- One of four posts that hold a light roof plate 20 mm above the deck of a quadcopter, over its circuit boards.
- Datum: the post's axis at the deck.
- From below, an M3 screw enters by 5.5 mm at two of the places and by 7.5 mm at the other two. All four posts must be identical.
- From above, an M3 screw enters by 6.5 mm.
- The nearest circuit board's edge is 4 mm from the axis, and the board moves a little in soft mounts.
- Loads: screw tension, and knocks on the roof when the craft lands upside down.
- Used outdoors in dust and dew; low mass wanted.
- 1,200 a year.

The board's edge limits the diameter. A 5 mm round post leaves 1.5 mm for the board to move, and still has 1 mm of metal outside an M3 thread.

It is turned from aluminium 6061-T6 bar, 20 mm long, and anodised. A 2.5 mm hole, the tapping size for M3, runs right through, which also saves a little weight.

Each end is threaded 9 mm deep. That takes the longest screw, 7.5 mm, with 1.5 mm to spare, and lets the post go in either way up. The two screws together reach 14 mm into the 20 mm length, so they cannot meet. Both outer edges have a 0.2 mm chamfer.

The part in FreeCAD (millimetres):

```python
"""Standoff."""

import FreeCAD as App
import Part
from FreeCAD import Vector

POST_D, POST_H = 5, 20
POST_THREAD, POST_CORE = 9, 2.5  # M3, this deep from each end
EDGE_BREAK = 0.2

post = Part.makeCylinder(POST_D / 2, POST_H)
post = post.makeChamfer(EDGE_BREAK, [e for e in post.Edges if isinstance(e.Curve, Part.Circle)])
post = post.cut(Part.makeCylinder(POST_CORE / 2, POST_H))
for z in (0, POST_H - POST_THREAD):
    post = post.cut(Part.makeCylinder(3 / 2, POST_THREAD, Vector(0, 0, z)))

result = post
Part.show(result)
```
